A toy excavator's upper works turn on a fixed piece bolted to the base. It also anchors the handwheel's rubber drive band. Datum: the slewing axis at its foot.

- Two 3.97 mm bolts hold it at 12.7 mm either side of the axis, heads up, 6.35 mm across and 3.2 mm high. It stands on two spacers round them, 9.5 mm across and 3.2 mm high. The slewing pin, also 3.97 mm, passes through the centre.
- A steel dish, mouth down, slides on its top. It is flat inside to 41 mm diameter, and its rim hangs 7.2 mm lower.
- Under it turn a 9 mm washer and nut on the axis, 2.8 mm deep, and three 9 mm washers with bolt heads at 12.7 mm radius, 4.0 mm deep.
- The band is 2 mm square and must leave below the dish's rim. The driving pulley has an 11.6 mm root; gear it about 2.8 to 1.

Load: 60 N down, 38 mm off the axis. 50,000 a year.

Steel slides on it dry, so the piece is moulded in acetal. One moulding has a grooved rim below and a bearing ring above.

At the band's middle the small pulley measures 13.6 mm. A 36 mm root gives 38 mm here, and 2.8 to 1. The groove is centred 2.4 mm above the foot.

The ring lifts the dish to 12.2 mm. The dish's rim then hangs at 5.0 mm, 1.6 mm above the band. The ring's top is 35.6 to 38.8 mm in diameter. The load tips onto one edge as 60 × 38 / 18.6 = 123 N: 4 MPa on a sixth of it. Its mouth clears the turning washers, which reach 34.4 mm. The foot rests on the spacers alone. With the load square to the bolts' line, the 123 N overhangs their edges by 18.6 - 4.7 = 13.9 mm and pulls each bolt with 123 × 13.9 / (2 × 4.7) = 182 N: 10 MPa under its head, which acetal bears.

The web is 2.2 mm thick, so the fixed bolt heads end at 5.4 mm and the turning ones pass at 8.2 mm. The central hub stops at 9.0 mm, 0.4 mm under the pin's nut. Eight holes lie on the 12.7 mm radius.

The model, in FreeCAD:

```python
"""Slew pulley. Bolted to the base: the band runs in its groove, and the dish slides on its ring."""

import math

import FreeCAD as App
import Part
from FreeCAD import Vector

P = 12.7  # hole pitch; here the radius of the circle of holes
HOLE = 4.2
BORE_DRAFT = 0.6
WHEEL_HUB_D = 8.4
SLEW_PULLEY_D, SLEW_PULLEY_ROOT_D, SLEW_PULLEY_H = 40.0, 36.0, 12.2
SLEW_RIM_H, SLEW_WEB, SLEW_HUB_H = 4.8, 2.2, 9.0
SLEW_RING_D, SLEW_RING_BORE, SLEW_RING_MOUTH = 39.2, 33.4, 35.6  # the mouth clears the washers that turn under the dish
BAND_W = 2.0
BAND_GROOVE_W = 3.0
BORE_SLOPE = math.tan(math.radians(BORE_DRAFT))
BLEND = 0.6  # where a web meets a hub or a rim


def turned(*half_section):
    """A section of (radius, z) revolved about z."""
    points = [Vector(r, 0, z) for r, z in half_section]
    section = Part.Face(Part.makePolygon(points + points[:1]))
    return section.revolve(Vector(0, 0, 0), Vector(0, 0, 1), 360)


rim, root, ring, bore, hub, middle = SLEW_PULLEY_D / 2, SLEW_PULLEY_ROOT_D / 2, SLEW_RING_D / 2, SLEW_RING_BORE / 2, WHEEL_HUB_D / 2, SLEW_RIM_H / 2
part = turned((HOLE / 2, 0), (rim, 0), (rim, middle - BAND_GROOVE_W / 2), (root, middle - BAND_W / 2), (root, middle + BAND_W / 2),
              (rim, middle + BAND_GROOVE_W / 2), (rim, SLEW_RIM_H), (ring, SLEW_RIM_H), (ring - 0.2, SLEW_PULLEY_H), (SLEW_RING_MOUTH / 2, SLEW_PULLEY_H),
              (bore, SLEW_WEB), (hub, SLEW_WEB), (hub - 0.2, SLEW_HUB_H), (HOLE / 2 + SLEW_HUB_H * BORE_SLOPE, SLEW_HUB_H))

web_edges = [e for e in part.Edges if isinstance(e.Curve, Part.Circle) and abs(e.Curve.Center.z - SLEW_WEB) < 1e-4]
part = part.makeFillet(BLEND, web_edges)

for i in range(8):
    angle = math.radians(i * 360 / 8)
    part = part.cut(Part.makeCylinder(HOLE / 2, SLEW_WEB + 2, Vector(P * math.cos(angle), P * math.sin(angle), -1)))

result = part
Part.show(result)
```
